- Left half of an open cuff that guides a thigh or calf in a walking trainer. The same part must serve both places.
- Datum: the cuff's upright axis, x forward, y left.
- Beside the limb: a 44 x 72 mm plate lies on the outside at y = 57, centred at x = 21 and level with the wedge. Its holes form a grid of 3 x 5 at 14 mm pitch. Four M4 screws pass its outer columns: 14 mm below the middle and level with it at the thigh, 14 mm below and 28 mm above it at the calf. Two M4 threads, 28 mm above and below the middle, tie the plate to the shell, and an M5 lock screw may pass the middle.
- Behind: a wedge with a flat face, also 57 mm from the axis, facing 55° back from sideways. It is 65 mm tall and has four M4 threads, 12 x 36 mm apart; the front pair lies 6 mm behind the line where the face comes nearest the axis.
- In front: a padded strap is fixed at two points.
- The limb touches the whole inside.
- Load: 250 N sideways, with only the wedge holding.
- 200 a year.

Both neighbours touch planes 57 mm from the axis, so the shell is two flats joined by a 57 mm bend through 55°. It is cut flat by laser and rolled once.

The sheet is 4 mm because the screws to plate and wedge are countersunk from inside: an M5 head goes 2.9 mm deep and must end flush under the limb. Strength follows. 250 N about 80 mm from the wedge gives 20 Nm. The wedge is only 65 mm tall, and if no more of the sheet than that works at its front edge, 65 x 4 mm bears about 115 MPa. 5052-H32 yields at 160 MPa or more, and still rolls without cracking.

The whole grid is drilled, so one shell fits thigh and calf. The front flat is 61 mm long and carries two 4 mm strap holes near its edge. The rear one is 26 mm, enough for the wedge's screws. At 140 mm tall it spreads the push, and its corners are rounded by 15 to 40 mm. The laser leaves the edges of the cut rim square, and the inner one would dig into the limb, so it is routed to a radius of 1.5 mm all round while the sheet is still flat.

CAD program (FreeCAD, mm):

```python
"""Left cuff shell."""

import math

import FreeCAD as App
import Part
from FreeCAD import Vector

LEFT = 1
BOTH = (-1, 1)
CLEAR = {3: 3.4, 4: 4.5, 5: 5.5, 6: 6.6, 8: 9.0}
SUNK_HEAD = 2.24
LEG_X = 283
CUFF_X, CUFF_R, CUFF_SHEET, CUFF_HEIGHT, CUFF_WING, CUFF_ARC, CUFF_TAIL = 262, 57, 4, 140, 61, 55, 26
CUFF_CORNERS = (40, 15, 24, 24)  # front top and bottom, rear top and bottom
CUFF_EDGE = 1.5  # radius of the rim's inner edge, which the limb presses on
CUFF_PITCH = 14
CUFF_HOLES = [(i * CUFF_PITCH, k * CUFF_PITCH) for i in (-1, 0, 1) for k in range(-2, 3)]
THIGH_MOUNT, CALF_MOUNT = ([(i * CUFF_PITCH, k * CUFF_PITCH) for i in BOTH for k in rows] for rows in ((-1, 0), (-1, 2)))
CUFF_TIES, CUFF_LOCK = [(0, k * 2 * CUFF_PITCH) for k in BOTH], (0, 0)
STRAP_HOLES = [(CUFF_WING - 9, z) for z in (-48, 30)]
TAIL_SCREWS = [(x, k * 18) for x in (6, 18) for k in BOTH]
AFT = Vector(-1, 0, 0)


def out(side):
    return Vector(0, side, 0)


def rounded(corners):
    """A polygon of (x, y) or (x, y, radius) corners."""
    points = [Vector(c[0], c[1], 0) for c in corners]
    bends = []
    for i, (x, y, *radius) in enumerate(corners):
        point = points[i]
        if not radius:
            bends.append((point, None, point))
            continue
        r = radius[0]
        back = (points[i - 1] - point).normalize()
        ahead = (points[(i + 1) % len(points)] - point).normalize()
        angle = back.getAngle(ahead) / 2
        reach = r / math.tan(angle)
        middle = point + (back + ahead).normalize() * (r / math.sin(angle) - r)
        bends.append((point + back * reach, middle, point + ahead * reach))
    edges = []
    for i, (start, middle, end) in enumerate(bends):
        edges.append(Part.LineSegment(bends[i - 1][2], start).toShape())
        if middle:
            edges.append(Part.Arc(start, middle, end).toShape())
    return Part.Face(Part.Wire(edges))


def sunk(d, point, way, depth):
    """A hole for an ISO 10642 screw, whose head is flush."""
    head = SUNK_HEAD * d / 2
    return Part.makeCylinder(CLEAR[d] / 2, depth, point, way).fuse(Part.makeCone(head, 0, head, point, way))


def cuff_tail(hand):
    """The flat behind a shell's bend: on its outer face, x along it toward the back, z outward."""
    turn = App.Placement(Vector(0, 0, 0), App.Rotation(Vector(0, 0, 1), hand * CUFF_ARC))
    axes = App.Rotation(AFT, out(hand).cross(AFT), out(hand), "ZXY")
    return turn * App.Placement(Vector(0, hand * CUFF_R, 0), axes)


hand = LEFT

half = CUFF_HEIGHT / 2
inner = CUFF_R - CUFF_SHEET
front_top, front_bottom, rear_top, rear_bottom = CUFF_CORNERS
grid = {(x, z): Vector(LEG_X - CUFF_X + x, hand * inner, z) for x, z in CUFF_HOLES}

wing = rounded([(0, -half), (CUFF_WING, -half, front_bottom), (CUFF_WING, half, front_top), (0, half)])
wing.Placement = App.Placement(Vector(0, hand * inner, 0), App.Rotation(Vector(1, 0, 0), 90))
wing = wing.extrude(out(hand) * CUFF_SHEET)
wing = wing.cut([Part.makeCylinder(2, CUFF_SHEET, Vector(x, hand * inner, z), out(hand)) for x, z in STRAP_HOLES])

section = Part.Face(Part.makePolygon([
    Vector(0, hand * inner, -half),
    Vector(0, hand * inner, half),
    Vector(0, hand * CUFF_R, half),
    Vector(0, hand * CUFF_R, -half),
    Vector(0, hand * inner, -half),
]))
bend = section.revolve(Vector(0, 0, 0), Vector(0, 0, hand), CUFF_ARC)

place = cuff_tail(hand)
outward = place.Rotation.multVec(Vector(0, 0, 1))
tail = rounded([(0, -hand * half), (CUFF_TAIL, -hand * half, rear_bottom), (CUFF_TAIL, hand * half, rear_top), (0, hand * half)])
tail.Placement = place
tail = tail.extrude(outward * -CUFF_SHEET)

shell = wing.fuse([bend, tail]).removeSplitter()

# The rim of the three inner faces; only the lines where the bend meets the flats are as tall as the cuff
centre = Part.Vertex(0, 0, 0)
inside = [face for face in shell.Faces if face.distToShape(centre)[0] < CUFF_R - CUFF_SHEET / 2]
shell = shell.makeFillet(CUFF_EDGE, [edge for face in inside for edge in face.OuterWire.Edges if edge.Length < CUFF_HEIGHT - 1])

shell = shell.cut([Part.makeCylinder(2, 2 * CUFF_SHEET, point, out(hand)) for point in grid.values()])
screws = [sunk(4, grid[p], out(hand), 2 * CUFF_SHEET) for p in CUFF_HOLES if p in THIGH_MOUNT + CALF_MOUNT + CUFF_TIES]
screws += [sunk(4, place.multVec(Vector(x, y, -CUFF_SHEET)), outward, 2 * CUFF_SHEET) for x, y in TAIL_SCREWS]
screws.append(sunk(5, grid[CUFF_LOCK], out(hand), 2 * CUFF_SHEET))
shell = shell.cut(screws)

result = shell
Part.show(result)
```
